This plate floors a spraying quadcopter's dry bay and ties its arms to the legs. Datum: centre, y aft, mm.

- Arms, on the diagonals: M3 at radius 120 and 175, 22 each side; M4 at 224, 17.5 each side.
- Legs: M4 at x ±124 and 14.5 either side of it, y ±78.
- Other 3 mm screws: (48, 20) and its quarter turns; (±164.1, ±109); (±50, 158.2); (139, −19); (−139, 3); (83, −19); (±21, 151).
- Battery socket: 32 × 16 at (0, 151). Grommet for a 12 hole and 1.5 panel: (−88, −26).
- Stay inside the canopy, half outline: (52, −150), (75, −170), (112, −170), (147, −188), (188, −147), (160, −55), then the last four mirrored aft. A rubber seal, bonded under the plate's rim, closes the 3.3 gap to the canopy's wall.

Each arm pulls outward with 1.3 kN at its M4 screws. 400 yearly.

The plate works mostly in its own plane, so flat sheet is enough. Each arm's 1.3 kN goes through two M4 screws. In 1.5 mm sheet that bears with 1,300 / (2 × 4 × 1.5) = 108 MPa, well below the yield of 6061-T6. The same thickness suits the grommet.

Carbon laminate would be lighter but dearer. Aluminium sheet is laser-cut in one pass, outline and holes together, and then anodised against the spray.

The outline follows the canopy 2 mm inside the given corners, with 6 mm corner radii, so the canopy drops over it freely. Screw holes have clearance, 3.4 mm for the small screws and 4.5 mm for M4, because all the threads are in the neighbours. The socket's opening is 0.4 mm larger than the socket each way. There are no lightening windows, since this plate has to keep water out.

CAD program (CadQuery, mm):

```python
"""Lower plate."""

import math
import cadquery as cq

ARM_Z = 433                         # floor to arm axis
ARM_ANGLES = (-135, -45, 45, 135)   # rotors 1 to 4; 1 and 3 turn anticlockwise
CLEAR = {3: 3.4, 4: 4.5}            # clearance holes
SKIRT = [(52, -150), (75, -170), (112, -170), (147, -188), (188, -147), (160, -55), (160, 55), (188, 147), (147, 188), (112, 170)]
EAVE_Z = 466
CANOPY_WALL = 1.6
CANOPY_DRAFT = 3
CANOPY_SCREW_Z = 424
BRACKET_HOLE = 13
TAIL_BRACKET_X = 50
PLATE_T = 1.5
PLATE_GAP = 42
LOWER_INSET = 2
DECK_Z = ARM_Z - PLATE_GAP / 2      # top of the lower plate
SEAT_STATIONS = (120, 175)          # the two tube seats of each arm
SEAT_SCREW_Y = 22
BOARD_HOLES = [(48, 20), (-20, 48), (-48, -20), (20, -48)]
INLET_AT, INLET_W, INLET_T, INLET_SCREW_X = (0, 151), 32, 16, 21       # QS8 battery socket
GROMMET_AT = (-88, -26)
GROMMET_HOLE = 12
TEE_Y = -8
TEE_X = 150
MAIN_TEE_X = 72
TEE_EYE = 11
FOLD_X = 258                        # centre to pivot
HINGE_SCREW = (-34, 17.5)
LEG_TOP_X = 124
LEG_BRACKET_Y = 78
LEG_SCREW_X = 14.5
DRAFT = math.tan(math.radians(CANOPY_DRAFT))


def both(v):
    return -v, v


def mirrored(half):
    return half + [(-x, y) for x, y in half[::-1]]


def inset(ring, by):
    """The corners of an anticlockwise polygon, moved inward."""
    moved = []
    for a, b, c in zip(ring[-1:] + ring, ring, ring[1:] + ring[:1]):
        n, m = (cq.Vector(0, 0, 1).cross((cq.Vector(q) - cq.Vector(p)).normalized()) for p, q in ((a, b), (b, c)))
        moved.append((cq.Vector(b) + (n + m) * (by / (1 + n.dot(m)))).toTuple()[:2])
    return moved


def turn(point, angle):
    x, y = point
    c, s = math.cos(math.radians(angle)), math.sin(math.radians(angle))
    return x * c - y * s, x * s + y * c


def on_wall(a, b, share, z):
    """A frame on the canopy's outside, between two corners of the skirt: z points out of the wall, y up it."""
    a, b = cq.Vector(a), cq.Vector(b)
    along = (b - a).normalized()
    out = along.cross(cq.Vector(0, 0, 1))
    spot = a + (b - a) * share + out * ((EAVE_Z - z) * DRAFT) + cq.Vector(0, 0, z)
    return cq.Plane(origin=spot, xDir=along, normal=out + cq.Vector(0, 0, DRAFT))


RING = mirrored(SKIRT)
TAIL_SHARE = TAIL_BRACKET_X / (2 * SKIRT[-1][0])
CANOPY_FIXINGS = [on_wall(RING[i], RING[i + 1], share, CANOPY_SCREW_Z)
                  for i, share in ((4, 0.45), (6, 0.55), (9, 0.5 - TAIL_SHARE), (9, 0.5 + TAIL_SHARE), (12, 0.45), (14, 0.55))]


def bracket_screw(wall):
    """The screw of a canopy bracket, inward of the bracket's heel on the lower plate."""
    heel = wall.origin - wall.zDir * CANOPY_WALL
    heel = heel - wall.yDir * ((heel.z - DECK_Z) / wall.yDir.z)
    outward = cq.Vector(wall.zDir.x, wall.zDir.y, 0).normalized()
    return (heel - outward * BRACKET_HOLE).toTuple()[:2]


SEAT_SCREWS = [turn((x, y), a) for a in ARM_ANGLES for x in SEAT_STATIONS for y in both(SEAT_SCREW_Y)]
HINGE_SCREWS = [turn((FOLD_X + HINGE_SCREW[0], y), a) for a in ARM_ANGLES for y in both(HINGE_SCREW[1])]
LEG_BRACKETS = [(x, y) for x in (LEG_TOP_X, -LEG_TOP_X) for y in both(LEG_BRACKET_Y)]
TEES = [(TEE_X, 90), (-TEE_X, -90), (MAIN_TEE_X, 180)]
TEE_EYES = [(x, turn((-TEE_EYE, TEE_EYE), angle)) for x, angle in TEES]
TEE_SCREWS = [(x + eye[0], TEE_Y + eye[1]) for x, eye in TEE_EYES]
BRACKET_SCREWS = [bracket_screw(wall) for wall in CANOPY_FIXINGS]
INLET_SCREWS = [(INLET_AT[0] + x, INLET_AT[1]) for x in both(INLET_SCREW_X)]

LOWER_HOLES = {CLEAR[3]: SEAT_SCREWS + BOARD_HOLES + BRACKET_SCREWS + TEE_SCREWS + INLET_SCREWS,
               CLEAR[4]: HINGE_SCREWS + [(x + d, y) for x, y in LEG_BRACKETS for d in (-LEG_SCREW_X, 0, LEG_SCREW_X)],
               GROMMET_HOLE: [GROMMET_AT]}

# Aluminium sheet, about as stiff in its plane as 2 mm of carbon laminate
plate = (
    cq.Workplane("XY")
    .polyline(inset(RING, LOWER_INSET))
    .close()
    .extrude(PLATE_T)
    .edges("|Z")
    .fillet(6)
)
for d, spots in LOWER_HOLES.items():
    plate = plate.cut(cq.Workplane("XY").pushPoints(spots).circle(d / 2).extrude(PLATE_T))

inlet = (
    cq.Workplane("XY")
    .center(*INLET_AT)
    .rect(INLET_W + 0.4, INLET_T + 0.4)
    .extrude(PLATE_T)
    .edges("|Z")
    .fillet(3.2)
)

result = plate.cut(inlet)
```
